This part closes the back of a small walking robot's trunk and carries both hip servos; 300 are needed a year. From a datum midway between the hip roll axes (x sideways, z up, in mm), the servo axes are at x ±34, z 0, with case screws (M2) at x ±27 and ±41, z −7 and 27, an M3 pivot screw on each axis, and a lead with a 7.9 × 2.6 plug leaving at z 17; M3 fixings serve the shoulder brackets at (±20, 47) and (±36, 54), the controller at (±29, 33) and (±29, 74), and the cover at (±41, 35) and (±41, 75). A 46.4 wide battery with a strap over it slides out aft between z −8.5 and 22.5 on a tray whose underside, at z −10, must rest here; the neck deck lies at z 82 with lamp leads passing under its middle, the arms turn beyond x ±55, the flat ends of the legs' yokes pass below and beside their axes at a radius of 21, and either servo can stall at 1.47 N m.

Every fixing lies in one plane, so a flat plate does the job: 5052-H32, 1.5 mm, laser cut and anodised, 104.4 × 95.2 mm. A stalled hip servo loads each case screw with 1470 / (4 × 18.4) = 20 N, or about 7 MPa of bearing pressure on a 2 mm screw.

The battery window is 47.4 × 33 mm, which leaves 0.5 mm at each side and over the strap. Its lower edge at z −10 is the sill for the tray. Only 2.2 mm of sheet remains between the window and the nearest case screw holes, so the window can't grow.

A 10 × 4 mm slot at each hip passes the servo plug. The 12 mm wide notch at the top passes the lamp leads. The lower corners have 8 mm radii and stay inside the yokes' sweep. Holes of 4.2 mm take clinched nuts for the cover and clinched standoffs for the controller, since nobody can hold a loose nut inside the closed trunk. A further window lightens the plate in front of the controller.

The part in FreeCAD (millimetres):

```python
"""Back frame."""

import math
import FreeCAD as App
import Part
from FreeCAD import Vector

T = 1.5
M2_CLEAR = 2.2
M3_CLEAR = 3.4
CLINCH_HOLE = 4.2  # for M3 self-clinching nuts and standoffs
INNER = 19.7  # y of the plate's fore face, against which the hip servos lie
OUTER = INNER + T
CASE_SCREWS = [(x, y) for x in (7, -27) for y in (-7, 7)]
LEAD_X = -17  # where the lead leaves the case's bottom
HORN_ARM = 24
YOKE_DEPTH = 22.5
LEG_X = 34
SHOULDER_X = 77.5
DECK_Z = 83.5
PITCH_SERVO_X = SHOULDER_X - YOKE_DEPTH - HORN_ARM
TRUNK_HALF = PITCH_SERVO_X + OUTER
WING_Z, WAIST_Z, PELVIS_HALF, PELVIS_Z = 37, 30, 44, -13.2
FRAME_SCREW, SHIELD_SCREW = (20, 47), (36, 54)  # x, z
CELL_D, PACK_H, PACK_Z, PACK_PLAY = 17, 30, -8.5, 0.5
PACK_L = CELL_D * (1 + math.sqrt(3))
STRAP_T = 1
COVER_HALF = 46
COVER_SCREWS = [(x, z) for x in (-41, 41) for z in (35, 75)]
BOARD_Z = 53.5
BOARD_HOLES = [(x, y) for x in (-29, 29) for y in (-20.5, 20.5)]


def outline(*corners):
    """A polygon in x and z, as thick as the plate; a third number rounds that corner."""
    points = [Vector(c[0], OUTER, c[1]) for c in corners]
    parts = []  # start, middle and end of each corner
    for i, corner in enumerate(corners):
        p = points[i]
        if len(corner) == 2:
            parts.append((p, None, p))
            continue
        radius = corner[2]
        u = (points[i - 1] - p).normalize()
        v = (points[(i + 1) % len(points)] - p).normalize()
        half = u.getAngle(v) / 2
        reach = radius / math.tan(half)
        middle = p + (u + v).normalize() * (radius / math.sin(half) - radius)
        parts.append((p + u * reach, middle, p + v * reach))
    edges = []
    for i, (start, middle, end) in enumerate(parts):
        edges.append(Part.LineSegment(parts[i - 1][2], start).toShape())
        if middle is not None:
            edges.append(Part.Arc(start, middle, end).toShape())
    return Part.Face(Part.Wire(edges)).extrude(Vector(0, -T, 0))


def both_sides(*corners):
    """The corners of an outline's +x half, followed by their mirror images."""
    return [*corners, *[(-c[0], *c[1:]) for c in corners[::-1]]]


def holes(spots):
    """Cylinders through the plate, each as x, z, diameter."""
    return [Part.makeCylinder(d / 2, T, Vector(x, OUTER, z), Vector(0, -1, 0)) for x, z, d in spots]


def slot(x, z, length, width):
    """A slot through the plate, long in x."""
    r = width / 2
    h = length / 2 - r
    a, b = Vector(x - h, OUTER, z - r), Vector(x + h, OUTER, z - r)
    c, d = Vector(x + h, OUTER, z + r), Vector(x - h, OUTER, z + r)
    wire = Part.Wire([
        Part.LineSegment(a, b).toShape(),
        Part.Arc(b, Vector(x + h + r, OUTER, z), c).toShape(),
        Part.LineSegment(c, d).toShape(),
        Part.Arc(d, Vector(x - h - r, OUTER, z), a).toShape(),
    ])
    return Part.Face(wire).extrude(Vector(0, -T, 0))


def servo_holes(side):
    """Under a hip servo: its four case screws, the pivot screw, and a slot that passes its plug."""
    # the servo's x points down and its y along the plate's x
    x0 = side * LEG_X
    spots = [(x0 + y, -x, M2_CLEAR) for x, y in CASE_SCREWS]
    spots.append((x0, 0, M3_CLEAR))
    return [*holes(spots), slot(x0, -LEAD_X, 10, 4)]


def pairs(d, *spots):
    return [(side * x, z, d) for x, z in spots for side in (1, -1)]


def make_back_frame():
    top = DECK_Z - T
    edge = both_sides((6, top - 7, 2), (6, top), (TRUNK_HALF, top, 2), (TRUNK_HALF, WING_Z, 2), (COVER_HALF, WAIST_Z, 3), (COVER_HALF, 18, 3), (PELVIS_HALF, 12, 3), (PELVIS_HALF, PELVIS_Z, 8))
    posts = [(x, BOARD_Z + y) for x, y in BOARD_HOLES]
    hatch = [(PACK_L / 2 + PACK_PLAY, PACK_Z - T, 2), (PACK_L / 2 + PACK_PLAY, PACK_Z + PACK_H + STRAP_T + PACK_PLAY, 2)]
    back = outline(*edge)
    openings = [*pairs(M3_CLEAR, FRAME_SCREW, SHIELD_SCREW), *[(x, z, CLINCH_HOLE) for x, z in posts + COVER_SCREWS]]
    back = back.cut(holes(openings))
    for window in (hatch, ((13, 35, 4), (13, 53, 3), (28, 58, 3), (24, 68, 3))):
        back = back.cut(outline(*both_sides(*window)))
    for side in (1, -1):
        back = back.cut(servo_holes(side))
    return back


result = make_back_frame()
Part.show(result)
```
